The tail of a driverless warehouse tug needs an end wall that closes the welded steel body and carries the switches that staff use. Heights are from the floor; x is from the centre line, positive to the left as seen from behind.

- Side walls: inner faces at x ±197. Their top rails reach in to x ±175, from 322 to 325 high.
- The body's lower edge is at 35. A deck lies at 325 and needs support along this end.
- Isolator at x 20, height 262: a 6 mm square shaft, and four M4 screws on a 48 mm square.
- Charge socket at x 100 and key switch at x 150, both at 262, with 22 mm barrels.
- Warm air from the electronics must leave high up, through at least 2,000 mm².
- A charging plug is pushed and pulled with up to 150 N.
- Dusty indoor use; 200 a year.

The wall must fill the body's end, hold three devices and stay stiff when a plug is pulled. I make it from 3 mm S235, laser cut with one bend. It welds to the side walls and is powder coated with them.

The top is bent forward into a 25 mm flange that supports the deck. The flange also stiffens the sheet: 150 N at mid-span gives 150 × 394 / 4 = 14.8 N m on about 580 mm³, or 26 MPa.

The flange is 336 mm long, which leaves 7 mm to each rail. Beside it the wall stops at 316 high, 6 mm under the rails.

The two barrels get 22.3 mm holes. The isolator's shaft gets 12 mm, with four 4.5 mm holes round it. Seven slots of 80 × 5 mm on the free side, between 206 and 284 high, open about 2,760 mm² for the air.

The model, in build123d:

```python
"""Rear wall."""

from build123d import *

GA11 = 3.04
PLATE_5 = 4.76
CLEAR = {3: 3.4, 4: 4.5, 5: 5.5, 6: 6.6, 8: 9}  # clearance holes, ISO 273
HALF = 200
DECK = 330
SKIRT = 35
INSIDE = HALF - GA11
RAIL = DECK - PLATE_5
BULKHEAD_LIP = 25
BULKHEAD_HALF = 168
BULKHEAD_NOTCH = 316
VENT_L, VENT_W, VENT_PITCH, VENT_AT = 80, 5, 12, (-100, 245)
ISOLATOR_AT, CHARGE_AT, RELEASE_AT, DEVICE_HOLE = (20, 262), (100, 262), (150, 262), 22.3  # x, z on the rear wall
ISOLATOR_HOLES = 48
LOW = (Align.CENTER, Align.CENTER, Align.MIN)
CUT = Mode.SUBTRACT
CENTRE = [(0, 0)]
SIDES = (1, -1)


def grid(w, h, at=(0, 0)):
    return [(at[0] + i * w / 2, at[1] + j * h / 2) for i in SIDES for j in SIDES]


def moved(spots, by):
    return [(x + by[0], y + by[1]) for x, y in spots]


def boss(d, low, high, spots=CENTRE, plane=Plane.XY, mode=Mode.ADD):
    """Cylinders on a plane's spots, from low to high above it."""
    with Locations(*[plane.location * Pos(u, v, low) for u, v in spots]):
        Cylinder(d / 2, high - low, align=LOW, mode=mode)


def holes(d, low, high, spots=CENTRE, plane=Plane.XY):
    boss(d, low, high, spots, plane, CUT)


def slab(xs, ys, zs, mode=Mode.ADD):
    with Locations((sum(xs) / 2, sum(ys) / 2, sum(zs) / 2)):
        Box(abs(xs[1] - xs[0]), abs(ys[1] - ys[0]), abs(zs[1] - zs[0]), mode=mode)


def slots(length, width, spots, plane=Plane.XY, turn=0):
    with BuildSketch(plane) as sketch:
        with Locations(*spots):
            SlotOverall(length, width, rotation=turn)
    return sketch.sketch


def bent(points, t, plane, radii=None):
    """Section of a bent sheet: one face follows the points and the metal lies left of them. Inside radius t."""
    ways = [(Vector(b) - Vector(a)).normalized() for a, b in zip(points, points[1:])]
    turns = [a.cross(b).Z > 0 for a, b in zip(ways, ways[1:])]
    near = radii or [2 * t if left else t for left in turns]
    far = [r - t if left else r + t for r, left in zip(near, turns)]
    across = [Vector(-w.Y, w.X) for w in ways]
    mitres = [across[0], *[(a + b) / (1 + a.dot(b)) for a, b in zip(across, across[1:])], across[-1]]
    other = [Vector(p) + m * t for p, m in zip(points, mitres)]
    with BuildSketch(plane) as sketch:
        with BuildLine():
            FilletPolyline(*points, radius=near)
            FilletPolyline(*other, radius=far)
            Line(points[0], other[0])
            Line(points[-1], other[-1])
        make_face()
    return sketch.sketch


ISOLATOR_BOLTS = grid(ISOLATOR_HOLES, ISOLATOR_HOLES)


def cross_wall():
    """A wall across the body, on y = 0 to one thickness, with its top flange toward -y."""
    with BuildPart() as wall:
        extrude(bent([(GA11, SKIRT), (GA11, RAIL), (GA11 - BULKHEAD_LIP, RAIL)], GA11, Plane.YZ), BULKHEAD_HALF, both=True)
        slab((-INSIDE, INSIDE), (0, GA11), (SKIRT, BULKHEAD_NOTCH))
    return wall.part


with BuildPart() as wall:
    add(cross_wall())
    holes(DEVICE_HOLE, -GA11, 0, [CHARGE_AT, RELEASE_AT], Plane.XZ)
    holes(12, -GA11, 0, [ISOLATOR_AT], Plane.XZ)
    holes(CLEAR[4], -GA11, 0, moved(ISOLATOR_BOLTS, ISOLATOR_AT), Plane.XZ)
    extrude(slots(VENT_L, VENT_W, [(VENT_AT[0], VENT_AT[1] + VENT_PITCH * i) for i in range(-3, 4)], Plane.XZ), -GA11, mode=CUT)

result = wall.part
```
